Background: the last gear of a toy car's drive turns the solid rear axle. Positions are along the axle from the car's middle.

Requirements:
- Carry torque to a 5 mm hexagon steel axle, and slide onto it by hand.
- Mesh with a glass-filled nylon pinion of 10 teeth, module 0.6, 20°, whose teeth lie from 6.4 to 13.2 mm; centre distance 19.9 mm.
- Give a ratio of 5.6:1.
- Run between two frame collars with faces at 6.2 and 12.8 mm, 10.4 mm across and bored 7.6 mm at most.
- Take 0.29 N m at stall and 0.045 N m in normal running, at 320 rpm.
- Run greased, indoors and on dry pavement, without maintenance.
- 50,000 a year.

The ratio asks for 56 teeth. At stall they carry 290/16.8 = 17 N, about 12 MPa at the root over a 6 mm face, well within acetal's strength. Acetal also runs well against the nylon pinion and hardly swells in damp air, so the mesh keeps its backlash.

It is moulded, parted at one face of the gear and gated on the hub, so no tooth carries a gate mark. A solid disc 6 mm thick would sink and pull the teeth out of round. I core it from one side to a 2.2 mm web, which leaves a rim about 2 mm thick under the teeth.

The teeth are shortened to stand 0.8 of the module above the pitch circle, to clear the small pinion's roots. The hexagon hole is 5.05 mm across flats at one face and widens slightly toward the other for draft. The collars then have 0.3 mm of play on each side, so the gear needs no clip of its own.

The model, in CadQuery:

```python
"""Axle gear."""

import math
import cadquery as cq

DRAFT, RIB_DRAFT = 1, 0.6
HEX_AF = 5
HEX_FIT = 0.05
FINE = 0.6
AXLE_GEAR = 56
BACKLASH = 0.1
STUB = 0.8
AXLE_GEAR_Z = (6.5, 12.5)


def tan(degrees):
    return math.tan(math.radians(degrees))


def polar(r, degrees):
    return r * math.cos(math.radians(degrees)), r * math.sin(math.radians(degrees))


def socket(seat, mouth):
    """The hole for a hexagon shaft: it fits at the seat and widens toward the mouth."""
    across = HEX_AF + HEX_FIT
    wide = across + 2 * abs(mouth - seat) * tan(RIB_DRAFT)
    return (
        cq.Workplane("XY", origin=(0, 0, seat))
        .polygon(6, across / math.cos(math.radians(30)))
        .workplane(offset=mouth - seat)
        .polygon(6, wide / math.cos(math.radians(30)))
        .loft(ruled=True)
    )


def toothed(module, teeth, z0, z1, backlash=BACKLASH):
    """Involute teeth of 20 degrees, one of them on +X."""
    pitch = module * teeth / 2
    base, root, tip = pitch * math.cos(math.radians(20)), pitch - 1.25 * module, pitch + module * STUB
    middle = (2 * root + tip) / 3

    def involute(r):
        return math.degrees(math.tan(math.acos(base / r)) - math.acos(base / r))

    def half(r):
        return 90 / teeth - math.degrees(backlash / 2 / pitch) + involute(pitch) - involute(r)

    step = 360 / teeth
    profile = cq.Workplane("XY", origin=(0, 0, z0)).moveTo(*polar(root, -half(root)))
    for k in range(teeth):
        a = k * step
        profile = (
            profile.threePointArc(polar(middle, a - half(middle)), polar(tip, a - half(tip)))
            .lineTo(*polar(tip, a + half(tip)))
            .threePointArc(polar(middle, a + half(middle)), polar(root, a + half(root)))
            .lineTo(*polar(root, a + step - half(root)))
        )
    return profile.close().extrude(z1 - z0)


def pocket(inner, outer, face, floor):
    """A drafted ring-shaped pocket that cores a wheel out."""
    lean = abs(floor - face) * tan(DRAFT)
    return (
        cq.Workplane("XZ")
        .polyline([(inner, face), (outer, face), (outer - lean, floor), (inner + lean, floor)])
        .close()
        .revolve(360, (0, 0, 0), (0, 1, 0))
    )


gear = (
    toothed(FINE, AXLE_GEAR, *AXLE_GEAR_Z)
    .cut(pocket(4.8, FINE * AXLE_GEAR / 2 - 2.8, AXLE_GEAR_Z[0], AXLE_GEAR_Z[1] - 2.2))
    .cut(socket(*AXLE_GEAR_Z[::-1]))
)

result = gear
```
